Design the housing behind the face of a toy robot's distance-sensing head. 10,000 a year.

Datum is the middle of its back; x across, y up, z forward.
- The neck has two pins pointing up at x ±16, z 3.9, entering at y -15.9. They are 4.8 mm with ribs to 4.93; their lips open to 5.5 mm at 7.0 mm inside. A 6 mm collar on each reaches in to y -15.2.
- A sensor board, 44.6 x 27.6 x 1.6 mm, has its back at z 14.3 and its top edge at y 13.3. It is cut away round the face's four bosses, to 2.3 mm from their axes. A tongue on it, 13.4 mm wide, reaches down to y -15.8 and carries a cable socket, 5.5 mm deep behind the board, which must be reachable from below.
- A separate face closes the front at z 17.4. Its four bosses, 4.4 mm across, end at z 11.8, at (±18.6, 10.8) and (±10, -10.8). Screws of 2.2 x 6.5 mm enter them from behind and must reach 5 mm into them.

Children also pin blocks to the top and sides. Pressing the head on takes about 30 N. Room: 54 x 36 mm.

A cup open to the front takes board and face from the front, and moulds simply. It is ABS, injection moulded, 47.8 x 31.8 x 17.4 mm with 1.2 mm walls.

Such a wall cannot hold a pin whose lips open 7.0 mm inside. Solid ledges 7.0 mm thick therefore stand behind the holes, in one row at z 3.9: two below for the neck, four on top and two on each side at 8 mm pitch for added blocks. Slides core them.

Four posts rise to z 14.3 and carry the board. Each has a 4.6 mm socket for the face's boss and, from behind, a bore for the screw's head. The 1.5 mm floor between them leaves 5.0 mm of a 6.5 mm screw in the boss.

A window 13.8 mm wide in the underside, open from z 8.6 to 16.1, clears the tongue and its socket. The outside drafts 0.6 degrees toward the back, and the rear edge is rounded 0.5 mm.

The model, in CadQuery:

```python
"""Head shell."""

import cadquery as cq

PITCH = 8
THICK = 7.8  # how deep a pin hole is cored
HOLE, HOLE_WAIST = 4.9, 4.84  # at the mouth, and at the inner end
SINK, SINK_DEEP = 6.2, 0.8  # counterbore at the mouth, for the pin's collar
DRAFT = 0.6
BOARD_THICK = 1.6
HEAD_WIDE, HEAD_HIGH, HEAD_DEEP, HEAD_CORNER, HEAD_WALL = 47.8, 31.8, 17.4, 3, 1.2
HEAD_ROW, LEDGE_HIGH = THICK / 2, 7.3
SENSOR_AT = 15.9
TONGUE_WIDE = 13.4
SCREWS = [(-18.6, 10.8), (18.6, 10.8), (-10, -10.8), (10, -10.8)]
POST, POST_BORE, POST_FLOOR, SCREW_SEAT = 6.6, 4.6, 1.5, 10.3
SCREW = 2.2
PH_SIDE_HIGH = 5.5


def rounded(wide, high, corner):
    return cq.Sketch().rect(wide, high).vertices().fillet(corner)


def blind_hole(deep):
    """A pin hole that is cored from one side only: its counterbored mouth is at z = 0."""
    bore = cq.Workplane(obj=cq.Solid.makeCone(HOLE / 2, HOLE_WAIST / 2, deep))
    return bore.union(cq.Workplane("XY").circle(SINK / 2).extrude(SINK_DEEP))


HEAD_HOLES = [  # where each hole enters the shell, and the way it points
    *[((k * PITCH, HEAD_HIGH / 2), (0, -1)) for k in (-1.5, -0.5, 0.5, 1.5)],
    *[((side * HEAD_WIDE / 2, k * PITCH), (-side, 0)) for side in (-1, 1) for k in (-0.5, 0.5)],
    *[((k * PITCH, -HEAD_HIGH / 2), (0, 1)) for k in (-2, 2)],
]
BOARD_SEAT = SENSOR_AT - BOARD_THICK
SOCKET_WINDOW = (TONGUE_WIDE + 0.4, HEAD_WALL + 0.3, BOARD_THICK + PH_SIDE_HIGH + 0.4)  # in the underside
SOCKET_WINDOW_FROM = BOARD_SEAT - PH_SIDE_HIGH - 0.2


def head_room():
    """The inside of the shell, with its ledges and posts left standing."""
    ledge = THICK - SINK_DEEP
    room = (
        cq.Workplane("XY", origin=(0, 0, HEAD_DEEP))
        .placeSketch(rounded(HEAD_WIDE - 2 * HEAD_WALL, HEAD_HIGH - 2 * HEAD_WALL, HEAD_CORNER - HEAD_WALL))
        .extrude(-(HEAD_DEEP - HEAD_WALL), taper=DRAFT)
    )
    ledges = (
        cq.Workplane("XY")
        .pushPoints([(0, HEAD_HIGH / 2)])
        .rect(4 * PITCH, 2 * ledge)
        .pushPoints([(-HEAD_WIDE / 2, 0.5), (HEAD_WIDE / 2, 0.5)])
        .rect(2 * ledge, 2 * PITCH)
        .pushPoints([(-3.75 * PITCH / 2, -HEAD_HIGH / 2), (3.75 * PITCH / 2, -HEAD_HIGH / 2)])
        .rect(PITCH + 1, 2 * ledge)
        .extrude(LEDGE_HIGH, taper=DRAFT)
    )
    room = room.cut(ledges)
    for x, y in SCREWS:
        by_side = abs(x) > HEAD_WIDE / 3
        post_x = x + (POST if by_side else 0) * (x / abs(x)) / 2
        post_y = y + POST * (y / abs(y)) / 2
        post = (
            cq.Workplane("XY", origin=(post_x, post_y, 0))
            .placeSketch(rounded(POST * (2 if by_side else 1) + 0.3, 2 * POST + 0.3, POST / 2 - 0.5))
            .extrude(BOARD_SEAT, taper=DRAFT)
        )
        room = room.cut(post)
    bores = (
        cq.Workplane("XY", origin=(0, 0, SCREW_SEAT + POST_FLOOR))
        .pushPoints(SCREWS)
        .circle(POST_BORE / 2)
        .extrude(BOARD_SEAT - SCREW_SEAT - POST_FLOOR)
    )
    return room.union(bores)


shell = (
    cq.Workplane("XY", origin=(0, 0, HEAD_DEEP))
    .placeSketch(rounded(HEAD_WIDE, HEAD_HIGH, HEAD_CORNER))
    .extrude(-HEAD_DEEP, taper=DRAFT)
    .faces("<Z")
    .edges()
    .fillet(0.5)
    .cut(head_room())
)

pin_hole = blind_hole(THICK).val()
for place, way in HEAD_HOLES:
    entry = cq.Plane(origin=(*place, HEAD_ROW), xDir=(0, 0, 1), normal=(*way, 0))
    shell = shell.cut(cq.Workplane(obj=pin_hole.moved(entry.location)))

for x, y in SCREWS:
    access = cq.Solid.makeCone(POST_BORE / 2 + 0.1, POST_BORE / 2 - 0.05, SCREW_SEAT, cq.Vector(x, y, 0))
    shell = shell.cut(cq.Workplane(obj=access))
shell = shell.cut(cq.Workplane("XY").pushPoints(SCREWS).circle(SCREW / 2 + 0.1).extrude(HEAD_DEEP))

window = (
    cq.Workplane("XY")
    .box(*SOCKET_WINDOW, centered=(True, False, False))
    .translate((0, -HEAD_HIGH / 2, SOCKET_WINDOW_FROM))
)
result = shell.cut(window)
```
